Exhaust gas from a small two-stroke has to be led out of its silencer and past the aircraft's nylon tail skin. One per aircraft, 60 a year.

Datum is the outer face of the silencer's rear end plate, measured aft. The plate is stainless, 1 mm thick, with a 12.2 mm hole; the outlet is welded in there. The tail skin ends 25 mm aft. The propeller's blades sweep past from about 64 mm aft.

The engine has 28 cc and turns at up to 7,500 rpm. The silencer runs at about 350 °C and shakes with the engine. Nylon softens well below that temperature, so no gas may blow on the skin.

A straight piece of stainless 304 tube is enough: 12 mm outside, 1 mm wall, sawn to 44 mm. It stands the heat, and welds to the stainless end plate without a change of metal. Tube and plate are both 1 mm thick, so they heat evenly under the torch.

The length follows from the neighbours. With 4 mm inside the silencer and 1 mm in the plate, 39 mm stands outside. The gas leaves 14 mm beyond the edge of the nylon skin and about 25 mm ahead of the blades.

The 10 mm bore has 79 mm². The engine pumps at most 28 cc × 125 a second = 3.5 litres a second, measured cold. Hot, the gas has roughly twice that volume and leaves at some 90 to 100 m/s. The back pressure is still to be tested on the engine.

The part in build123d (millimetres):

```python
"""Tailpipe. z runs forward from its aft end; the brief's datum, the end plate's outer face, lies at z = 39."""

from build123d import *

X = Vector(1, 0, 0)
Y = Vector(0, 1, 0)
CUT = Mode.SUBTRACT
PITCH = {2: 0.4, 2.5: 0.45, 3: 0.5, 4: 0.7, 5: 0.8, 6: 1, 10: 1.5}
TAILPIPE = (12, 1, 44)


def facing(at, normal, x_dir=None):
    """The place whose z is that normal."""
    normal = Vector(normal).normalized()
    x_dir = Vector(x_dir) if x_dir is not None else X if abs(normal.X) < 0.9 else Y
    return Location(Plane(Vector(at), x_dir - normal * x_dir.dot(normal), normal))


def drill(bores):
    """Drilled holes with their points; a tapped one is drilled three pitches deeper than its thread."""
    cutters = []
    for at, along, d, depth, tapped, _ in bores:
        core, deep = (d - PITCH[d], depth + 3 * PITCH[d]) if tapped else (d, depth)
        outline = [(0, 0), (d / 2, 0), *([(d / 2, depth)] + [(core / 2, depth)]) * tapped, (core / 2, deep), (0, deep + 0.3 * core)]
        section = Face(Wire.make_polygon([(r, 0, z) for r, z in outline]))
        cutters.append(Solid.revolve(section, 360, Axis.Z).moved(facing(at, along)))
    if cutters:
        add(cutters, mode=CUT)


def turned(outline, bores=()):
    """A piece revolved about z from (radius, z) corners."""
    with BuildPart() as piece:
        with BuildSketch(Plane.XZ):
            Polygon(*outline, align=None)
        revolve(axis=Axis.Z)
        drill(bores)
    return piece.part


def ring(inner, outer, z0, z1):
    return turned([(inner / 2, z0), (outer / 2, z0), (outer / 2, z1), (inner / 2, z1)])


d, wall, length = TAILPIPE

result = ring(d - 2 * wall, d, 0, length)
```
